The sheet-steel cover of a small floor vehicle sits on a flat base plate. Its end walls are plain at the bottom and have nothing to hold them to the plate. Each needs two ties, so 1,200 a year.
- End wall: 1.5 mm steel, upright, its lower edge level with the plate's top.
- Plate: a 5.5 mm hole, 12 mm in from the wall's inner face, for an M4 screw from below. Nobody can reach inside once the cover is on.
- Room: 18 mm to either side of that hole, and 27 mm above the plate, where a switch housing begins.
- Load: the vehicle pushing against its bumper, 100 N inward on each tie, 14 mm above the plate.
- The tie becomes part of the cover before painting.

With the screw coming from below and no hand inside, the thread has to be in the tie. An angle folded from 2 mm DC01 does it: one leg spot-welded to the wall, one foot lying on the plate.

The upright leg is 26 mm high, which gives the welds room and stays 1 mm under the switch housing. The foot is 20 mm long, with a 5.4 mm hole at 12 mm for a pressed-in M4 nut. The width of 22 mm leaves steel on both sides of the nut and keeps within the room.

The push makes 100 × 14 = 1.4 N m. At the hole 16.6 mm of width remains, with a modulus of 11 mm³, so 126 MPa. That is below the 140 MPa that I count on for DC01, and the pressed-in nut stiffens that section. In the wall's own 1.5 mm the same sum would come out far above it.

The part in CadQuery (millimetres):

```python
"""Wall bracket."""

import cadquery as cq

TIE_W = 22
TIE_H = 26
TIE_FOOT = 20
TIE_T = 2
TIE_HOLE_AT = 12
CLINCH = {3: (4.2, 6.3, 1.5), 4: (5.4, 7.9, 2), 5: (6.4, 8.7, 2)}  # hole, body, height


bracket = (
    cq.Workplane("YZ")
    .polyline([(0, TIE_H), (0, 0), (TIE_FOOT, 0), (TIE_FOOT, TIE_T), (TIE_T, TIE_T), (TIE_T, TIE_H)])
    .close()
    .extrude(TIE_W / 2, both=True)
    .edges(cq.selectors.NearestToPointSelector((0, TIE_T, TIE_T)))
    .fillet(TIE_T)
    .edges(cq.selectors.NearestToPointSelector((0, 0, 0)))
    .fillet(2 * TIE_T)
)
bracket = bracket.cut(
    cq.Workplane("XY").center(0, TIE_HOLE_AT).circle(CLINCH[4][0] / 2).extrude(TIE_T)
)

result = bracket
```
